Three of these parts hold a 15 mm bearing plate parallel to the main plate of a tube feeder, 12 mm behind it, and keep the shaft bearings in the two plates in line. Both plates have round seats, 14 mm across and 3.5 mm deep, facing each other at the three places, with an M8 thread beyond the seat in the main plate and a 9 mm hole through the bearing plate; two gears turn between the plates, and their tips pass 19.7 mm from the nearest pillar's axis. A drive belt pulls with 22 N m / 30.6 mm = 720 N at 56 mm behind the front bearing, which puts 720 x 56/33 = 1,220 N sideways on the rear one, or about 400 N on each pillar if they share it evenly; the space is dry and covered, and 360 are needed a year.

Two jobs meet here: setting the distance and setting the position. The middle, 20 mm across and 12 mm long, sets the distance with its two shoulders. A spigot on each end, 13.96 mm across, enters the 14 mm seats and leaves 0.04 mm of play, so the plates return to the same line after they have been apart. Screws alone would let the plate shift within their clearance holes.

The spigots are 3 mm long in seats of 3.5 mm, so the shoulders always seat first. A 9 mm bore lets one M8 screw clamp plate, pillar and plate together. That leaves 89 mm² in the spigot, and 400 N gives 400/89 = 4.5 MPa in shear, so S235 is ample.

At 20 mm across, the pillar clears the gear tips by 9.7 mm. It is turned from bar, as every face is round or square to the axis.

The part in CadQuery (millimetres):

```python
"""Gear pillar."""

import cadquery as cq

RUN = 0.04  # play of a spigot in its seat, on the diameter
LEAD_IN = 0.5
CLEAR = {3: 3.4, 4: 4.5, 5: 5.5, 6: 6.6, 8: 9, 10: 11}  # ISO 273
BACKING_Z = (42, 57)
FEEDER_PLATE_Y = (32, BACKING_Z[1])
BEARING_PLATE_Y = (69, 84)
PILLAR_D = 20
PILLAR_SPIGOT = (14, 3)


def make_gear_pillar():
    """Its spigots bring the two plates' bearing seats into line."""
    (d, spigot), length = PILLAR_SPIGOT, BEARING_PLATE_Y[0] - FEEDER_PLATE_Y[1]
    body = cq.Workplane("XY").circle(PILLAR_D / 2).extrude(length)
    return (
        cq.Workplane("XY", origin=(0, 0, -spigot))
        .circle((d - RUN) / 2)
        .extrude(length + 2 * spigot)
        .edges("%CIRCLE")
        .chamfer(LEAD_IN)
        .union(body)
        .faces(">Z")
        .workplane(origin=(0, 0, 0))
        .hole(CLEAR[8])
    )


result = make_gear_pillar()
```
